The cabin door of a delivery robot turns on two of these, one at its foot and one at its head, on one upright axis. We need 4,000 a year.

Each stands on a flat steel seat with a 4.1 mm hole on the axis, open from behind. The lower seat faces up, the upper one down. The door's arms carry polymer bushes with a bore of 8.06, a length of 5.5 including the flange, and a flange 15 across. The flange faces its seat at a distance of 5 mm below and 6 mm above; the extra millimetre is the door's end play.

The lower pin carries the door's weight, about 40 N. When someone leans on the open door, it also takes about 500 N sideways. The door is used all day indoors, without grease, and cleaning water may reach the pins.

Two diameters on one axis make this a turned part. I choose 303 stainless steel: it cuts freely, resists the cleaning water and needs no plating that would change the running fit.

The foot is 12 mm across and 5 mm high, so the lower bush's flange rests on its shoulder. The journal measures 7.97 mm, which gives 0.09 mm of play in the bush. It is 7 mm long and so fills the 5.5 mm bush even when the door lifts by its 1 mm. One pin therefore serves both ends.

An M4 thread runs right through, and a screw from behind the seat pulls the foot down flat.

Under 500 N, acting 2.75 mm above the shoulder, the hollow journal sees 1,375 N mm over 46 mm³, or 30 MPa. A small chamfer leads it into the bush.

The part in build123d (millimetres):

```python
"""Hinge pin."""

import math
from build123d import *

Z = Vector(0, 0, 1)
PITCH = {2.5: 0.45, 3: 0.5, 4: 0.7, 5: 0.8, 6: 1}


def outline(*corners):
    """A flat face through corners (x, y) or (x, y, radius)."""
    points, spans = [Vector(c[0], c[1]) for c in corners], []
    for k, corner in enumerate(corners):
        p, r = points[k], corner[2] if len(corner) > 2 else 0
        u, v = (points[k - 1] - p).normalized(), (points[(k + 1) % len(points)] - p).normalized()
        half = math.radians(u.get_angle(v)) / 2
        spans.append((p + u * r / math.tan(half), p + (u + v).normalized() * (r / math.sin(half) - r), p + v * r / math.tan(half)) if r else (p,))
    edges = []
    for a, b in zip(spans, spans[1:] + spans[:1]):
        edges += [Edge.make_three_point_arc(*a)] if len(a) > 1 else []
        edges += [Edge.make_line(a[-1], b[0])] if (a[-1] - b[0]).length > 1e-6 else []
    face = Face(Wire(edges))
    return face if face.normal_at().Z > 0 else -face


def taps(size, points, way, depth):
    return [{"male": False, "d": size, "pitch": PITCH[size], "from": list(Vector(p)), "to": list(Vector(p) + way * depth)} for p in points]


PIN_D, PIN_L, PIN_FOOT_D, PIN_FOOT = 7.97, 7, 12, 5  # the door has 1 of end play
PIN_TAPS = taps(4, [(0, 0)], Z, PIN_FOOT + PIN_L)
foot = PIN_FOOT
length = PIN_L
bore = PIN_TAPS[0]["d"]

with BuildPart() as pin:
    with BuildSketch(Plane.XZ):
        add(outline((bore / 2, 0), (PIN_FOOT_D / 2, 0), (PIN_FOOT_D / 2, foot), (PIN_D / 2, foot), (PIN_D / 2, foot + length - 0.3), (PIN_D / 2 - 0.3, foot + length), (bore / 2, foot + length)))
    revolve(axis=Axis.Z)

result = pin.part
```
